Two tail fins, each loaded by up to 7.5 N square to its face at 66 mm from its root, must be joined to the flat top of a drone's tail block by one removable part. With the datum on the centreline at the front end of that flat, M2 threads lie 19 mm to each side at 7 and 59 mm aft, in round bosses of 5.5 mm that end level with the flat and at the rear stand out from its sides, and the flat is 66 mm long, 46 mm wide in front and 38 mm at the rear, with an opening of 28 × 60 mm in its middle; each fin's mid-plane starts 28.5 mm out and 1 mm below the flat and rises outward at 41°, its root is 9.5 mm thick and is cut away below the mid-plane over 9.3 mm of span between 9.2 and 59.8 mm aft, and it has holes for 2.2 mm thread-forming screws 4.5 mm from the root at 13, 34.5 and 56 mm aft. A servo plug of 7.6 × 2.5 mm must pass from each fin, along its mid-plane, at 45 mm aft; the yearly need is 100, for dry outdoor use.

Each fin brings 7.5 N × 66 mm, about 500 N mm, to a root only 9.5 mm thick. I fill its cut-away half with a tongue, so that the joint is no thicker than the fin.

The tongue is 9 mm wide, 50 mm long and 4.6 mm thick. A step at its foot meets the fin's end face. With 4.5 mm from the root's edge to the screw line, the three screws share 500 / 4.5 = 110 N, or 37 N each, and they cut their threads through 4.5 mm of the tongue.

Angled tongues and a flat base in one piece suit powder printing in PA12, which also takes thread-forming screws well.

The base is 2.5 mm thick, thinned to 1 mm in the middle where nothing bears. To reach the tongues it overhangs the flat on each side, by 2.3 mm in front and 6.5 mm at the rear. Four M2 screws sit in 1 mm counterbores. A way 8.4 mm wide for the servo's plug follows each fin's mid-plane and is sunk 1.6 mm into the tongue. Two small vents open at the rear.

The model, in build123d:

```python
"""Tail saddle. x runs to the left, y aft and z up; the datum at the front end of the flat is at y = 494, z = 149.5."""

import math
from build123d import *

SIDES = (1, -1)  # left, right
M2_CLEAR = 2.4
TAPPER_PILOT = 1.7
HULL_END = 494
SEAM = 0.3
FIN_ROOT, FIN_ANGLE, FIN_SPAN = (28.5, HULL_END, 148.5), 41, 132.5
FIN_T = (9.5, 5.4)
FIN_SCREWS = (13, 34.5, 56)
FIN_SCREW_S = 4.5
FIN_LEAD_Y = 45
LAP_W, LAP_Y, CHEEK_T = 9, (9.5, 59.5), 2.5  # each fin's root lies half-lapped on the saddle
LEAD_SLOT = (8.4, 3.2)
SADDLE_Y, SADDLE_HALF, SADDLE_Z = (HULL_END + SEAM, 560), 25.5, (149.5, 152)
SADDLE_SCREWS = [(x, y) for y in (501, 553) for x in (-19, 19)]


def slab(x=(-600, 600), y=(-200, 700), z=(-100, 300)):
    """A block between the given limits."""
    return Solid.make_box(x[1] - x[0], y[1] - y[0], z[1] - z[0], Plane((x[0], y[0], z[0])))


def rod(d, start, way, length):
    return Solid.make_cylinder(d / 2, length, Plane(start, z_dir=way))


def fin_place(side):
    return Pos(side * FIN_ROOT[0], *FIN_ROOT[1:]) * Rot(0, -side * FIN_ANGLE, 0)


def lead_slot(start, end):
    """The way for a tail servo's lead and plug, along a fin's span."""
    wide, high = LEAD_SLOT
    return slab((start, end), (FIN_LEAD_Y - wide / 2, FIN_LEAD_Y + wide / 2), (-high / 2, high / 2))


def fin_half(s):
    return (FIN_T[0] + (FIN_T[1] - FIN_T[0]) * s / FIN_SPAN) / 2


tilt = math.radians(FIN_ANGLE)
point = lambda s, n: (FIN_ROOT[0] + s * math.cos(tilt) - n * math.sin(tilt), FIN_ROOT[2] + s * math.sin(tilt) + n * math.cos(tilt))
flange = [point(0, 4.3), point(0, 0), point(LAP_W, 0), point(LAP_W, -fin_half(LAP_W)), point(-CHEEK_T, -fin_half(-CHEEK_T)), point(-CHEEK_T, 3.4), (SADDLE_HALF - 3, SADDLE_Z[0] + 1)]
with BuildPart() as saddle:
    with BuildSketch(Plane.XY.offset(SADDLE_Z[0])):
        with Locations((0, sum(SADDLE_Y) / 2)):
            RectangleRounded(2 * SADDLE_HALF - 0.4, SADDLE_Y[1] - SADDLE_Y[0], 1.5)
    extrude(amount=SADDLE_Z[1] - SADDLE_Z[0])
    with BuildSketch(Plane.XZ.offset(-HULL_END - LAP_Y[0])):
        Polygon(*reversed(flange), align=None)
        mirror(about=Plane.YZ)
    extrude(amount=LAP_Y[0] - LAP_Y[1])
    add(slab((-13, 13), (SADDLE_Y[0] + 4, SADDLE_Y[1] - 2), (SADDLE_Z[0], SADDLE_Z[1] - 1)), mode=Mode.SUBTRACT)
    for side in SIDES:
        add([fin_place(side) * rod(TAPPER_PILOT, (side * FIN_SCREW_S, y, 0), (0, 0, -1), 12) for y in FIN_SCREWS], mode=Mode.SUBTRACT)
        add(fin_place(side) * lead_slot(-LAP_W - 1, LAP_W + 1), mode=Mode.SUBTRACT)
    with Locations([(x, y, SADDLE_Z[1]) for x, y in SADDLE_SCREWS]):
        CounterBoreHole(M2_CLEAR / 2, 2.2, 1, 3)
    with BuildSketch(Plane.XY.offset(SADDLE_Z[1])):  # vents
        with Locations((-4, 556)):
            Circle(1.1)
        with Locations((5.5, 556)):
            SlotOverall(5, 2.2)
    extrude(amount=-3, mode=Mode.SUBTRACT)

result = saddle.part
```
